Two guide rollers on each side of a forklift carriage run in the mast's rail and need a common support; take the rail's centre as x = 0, forward positive, and the forks' top as z = 0. The rollers' stubs, with 24.8 mm spigots 10 mm long and 50 mm collars, sit at z = 50 and 400 and press forward and back with 13.6 kN each, while the carriage's front plate has its rear face at x = 80. A cross tie passes behind at x = -43 and, with the forks down, the mast's base lies below z = -2 and behind x = 62; the truck works indoors, and 400 are needed a year.

The rollers' opposite forces, 13.6 kN at 350 mm apart, make 4.8 kN m that must reach the front plate. A flat plate in the plane of those forces is the stiffest simple answer: 12 mm S355, laser-cut, with its front edge welded along 444 mm.

- **Stub holes:** 25 mm, cut in the same pass, so their spacing comes from the laser and not from a welding jig. The 10 mm spigots stay within the thickness.
- **Rear edge, x = -32:** it leaves 7 mm round the stub's collar for its weld, and passes the tie with 11 mm to spare.
- **Ends:** 38 mm beyond each roller's centre, with the rear corners rounded to 30 mm.
- **Lower front:** the edge slopes down to a foot at z = -6. It passes the base's front corner by about 3.5 mm, and the weld still runs to the bottom.

CAD program (FreeCAD, mm):

```python
"""Roller plate, drawn lying flat: x runs forward from the rail's centre, and y up from the forks' top."""

import math

import FreeCAD as App
import Part
from FreeCAD import Vector

MAST_X = 555
RAIL_W = 110
RAIL_FRONT = MAST_X + RAIL_W / 2
HEEL_X = RAIL_FRONT + 5
PLATE_T = 12
RAISED = 50
STUB_SPIGOT_D = 25
FORK_TOP = 90 + 2 * RAISED
CARRIAGE_X = 635
FORK_TOP_T = 6
CARRIAGE_ROLLER_Z = (FORK_TOP + 50, FORK_TOP + 400)


def holes(d, points):
    return [Part.makeCylinder(d / 2, PLATE_T, Vector(x, y, 0)) for x, y in points]


def outline(points, radii):
    """A flat outline; radii rounds its corners, one number for each."""
    corners = [Vector(x, y, 0) for x, y in points]
    bends = []
    for i, (p, r) in enumerate(zip(corners, radii)):
        if not r:
            bends.append((p, None, p))
            continue
        back = (corners[i - 1] - p).normalize()
        ahead = (corners[(i + 1) % len(corners)] - p).normalize()
        half = back.getAngle(ahead) / 2
        setback = r / math.tan(half)
        middle = p + (back + ahead).normalize() * (r / math.sin(half) - r)
        bends.append((p + back * setback, middle, p + ahead * setback))
    edges = []
    for i, (start, middle, end) in enumerate(bends):
        if middle is not None:
            edges.append(Part.Arc(start, middle, end).toShape())
        following = bends[(i + 1) % len(bends)][0]
        edges.append(Part.LineSegment(end, following).toShape())
    return Part.Face(Part.Wire(edges))


low, high = (z - FORK_TOP for z in CARRIAGE_ROLLER_Z)
front = CARRIAGE_X - MAST_X
plate = outline(
    [
        (-32, low - 38),
        (HEEL_X - MAST_X - 7, low - 38),
        (HEEL_X - MAST_X + 11, -FORK_TOP_T),
        (front, -FORK_TOP_T),
        (front, high + 38),
        (-32, high + 38),
    ],
    [30, 20, 6, 0, 0, 30],
).extrude(Vector(0, 0, PLATE_T))
plate = plate.cut(holes(STUB_SPIGOT_D, [(0, low), (0, high)]))

result = plate
Part.show(result)
```
